Seat a drone motor on the end of its arm. The datum is where the motor's upright axis crosses the arm's; x points outward.

The arm is a 30 mm tube ending at x = 25. It has a 16 mm wire hole on top at x = −44 and a 4.1 mm locating hole at x = 8. The motor's flat underside, 68 mm across, lies at z = 26. It takes four M3 screws from below at x ±16, y ±18, and its leads drop at x = 20.5. Three plugs, each 24 × 6 × 6 mm, must lie side by side under it.

A strap under the tube pulls up on M3 screws at x −26 and −4, y ±18. A lid closes the inner end, with screws at x = −50, y ±18. Thrust is 120 N upward and torque 3.3 N m. Water will get in and has to leave. 120 a year.

Thrust tries to lift this part off the tube. It acts 4 mm outside the strap's outer pair of screws, so these take the most: at worst 120 × 26 / 22 / 2 = 71 N each. All four get M3 threads 10 mm deep, which begin in two pairs of legs that straddle the tube.

I mill it from 6061: saddle, pocket and screw faces all have to agree with the two axes. The body is 43 mm wide and bored 30 mm for the tube. Under the motor it flares to 55 mm through lobes that thin from 10 mm at the body to 4 mm at their widest, which widen the seat without a heavy block below.

The plugs lie in a bay 29 mm wide and 7 mm deep, and 4 mm of floor remains over the tube. A 16 mm hole continues the arm's wire hole, and a 4 mm dowel hole at x = 8 keeps the motor upright. Four 5 mm drains cut the bay's edges and come out beside the tube, clear of the legs. The motor's screws pass through plain 3.4 mm holes.

CAD program (FreeCAD, mm):

```python
"""Motor mount."""

import math

import FreeCAD as App
import Part
from FreeCAD import Vector

CLEAR = {3: 3.4, 4: 4.5, 5: 5.5}
PITCH = {3: 0.5, 4: 0.7, 5: 0.8}
CLAMP_GAP = 1
TUBE_D = 30
MOUNT_IN, MOUNT_OUT, MOUNT_WIDTH = -58, 24, 43
MOUNT_UNDER, MOUNT_TOP = 6, 26
MOUNT_CORNER, MOUNT_NOSE = 4, 17
LOBE_LENGTH, LOBE_ROOT, LOBE_T, COVE = 22, -24, 4, 6
MOUNT_LEGS = [(-32, -20), (-12, 4)]
MOUNT_SCREW_Y = 18
STRAP_SCREWS = [(x, y) for x in (-26, -4) for y in (-MOUNT_SCREW_Y, MOUNT_SCREW_Y)]
MOTOR_SCREWS = [(x, y) for x in (-16, 16) for y in (-MOUNT_SCREW_Y, MOUNT_SCREW_Y)]
LID_SCREWS = [(-50, -MOUNT_SCREW_Y), (-50, MOUNT_SCREW_Y)]
STRAP_THREAD, LID_THREAD, TAP_RUNOUT = 10, 7, 2
BAY_IN, BAY_OUT, BAY_WIDTH, BAY_FLOOR, BAY_CORNER = -55, 22, 29, 19, 4  # wire bay
BAY_DRAINS, BAY_DRAIN_D, BAY_DRAIN_TOP = [(x, y) for x in (-37, 10) for y in (-15.5, 15.5)], 5, BAY_FLOOR + 2
MOUNT_DOWEL = (4, 8)
MOUNT_DOWEL_X = 8
WIRE_X, WIRE_HOLE = -44, 16
MOTOR_D = 70
UP, DOWN = Vector(0, 0, 1), Vector(0, 0, -1)


def block(x, y, z, corner=0):
    """A block between the given limits, with its upright corners rounded."""
    box = Part.makeBox(x[1] - x[0], y[1] - y[0], z[1] - z[0], Vector(x[0], y[0], z[0]))
    if corner:
        box = box.makeFillet(corner, [e for e in box.Edges if e.BoundBox.ZLength > 1])
    return box


def rod(start, way, d, length):
    return Part.makeCylinder(d / 2, length, Vector(*start), way)


def tap(start, way, d, depth):
    """A blind thread, with its core drilled on past it."""
    return [rod(start, way, d, depth), rod(start, way, d - PITCH[d], depth + TAP_RUNOUT)]


def both(size):
    return (-size / 2, size / 2)


def rounded_outline(corners, z):
    """A face at height z through corners (x, y, radius)."""
    points = [Vector(x, y, z) for x, y, radius in corners]
    starts, middles, ends = [], [], []
    for i, corner in enumerate(points):
        radius = corners[i][2]
        back = (points[i - 1] - corner).normalize()
        ahead = (points[(i + 1) % len(points)] - corner).normalize()
        half = back.getAngle(ahead) / 2
        reach = radius / math.tan(half)
        starts.append(corner + back * reach)
        middles.append(corner + (back + ahead).normalize() * (radius / math.sin(half) - radius))
        ends.append(corner + ahead * reach)
    edges = []
    for i in range(len(points)):
        edges.append(Part.LineSegment(ends[i - 1], starts[i]).toShape())
        if corners[i][2] > 0:
            edges.append(Part.Arc(starts[i], middles[i], ends[i]).toShape())
    return Part.Face(Part.Wire(edges))


def mount_outline():
    side = MOUNT_WIDTH / 2
    half = [(MOUNT_IN, side, MOUNT_CORNER), (LOBE_ROOT, side, 0), *((x, side + COVE, LOBE_LENGTH) for x in both(LOBE_LENGTH)), (MOUNT_OUT, MOUNT_NOSE, MOUNT_CORNER)]
    return rounded_outline(half + [(x, -y, radius) for x, y, radius in half[::-1]], MOUNT_UNDER)


mount = mount_outline().extrude(UP * (MOUNT_TOP - MOUNT_UNDER))

# coves under the lobes
for y in both(MOUNT_WIDTH + 4 * COVE):
    height = MOUNT_TOP - LOBE_T
    cove = Part.makeBox(2 * MOTOR_D, 4 * COVE, 2 * height, Vector(-MOTOR_D, y - 2 * COVE, -height))
    cove = cove.makeFillet(COVE, [e for e in cove.Edges if e.BoundBox.XLength > MOTOR_D])
    mount = mount.cut(cove)

for leg in MOUNT_LEGS:
    mount = mount.fuse(block(leg, both(MOUNT_WIDTH), (CLAMP_GAP / 2, MOUNT_UNDER)))
mount = mount.removeSplitter()

cuts = [
    rod((MOUNT_IN, 0, 0), Vector(1, 0, 0), TUBE_D, MOUNT_OUT - MOUNT_IN),
    block((BAY_IN, BAY_OUT), both(BAY_WIDTH), (BAY_FLOOR, MOUNT_TOP), BAY_CORNER),
    rod((WIRE_X, 0, 0), UP, WIRE_HOLE, MOUNT_TOP),
    rod((MOUNT_DOWEL_X, 0, 0), UP, MOUNT_DOWEL[0], MOUNT_TOP),
]
for x, y in BAY_DRAINS:
    cuts.append(rod((x, y, 0), UP, BAY_DRAIN_D, BAY_DRAIN_TOP))
for x, y in MOTOR_SCREWS:
    cuts.append(rod((x, y, 0), UP, CLEAR[3], MOUNT_TOP))
for x, y in STRAP_SCREWS:
    cuts += tap((x, y, CLAMP_GAP / 2), UP, 3, STRAP_THREAD)
for x, y in LID_SCREWS:
    cuts += tap((x, y, MOUNT_TOP), DOWN, 3, LID_THREAD)
for tool in cuts:
    mount = mount.cut(tool)

result = mount.removeSplitter()
Part.show(result)
```
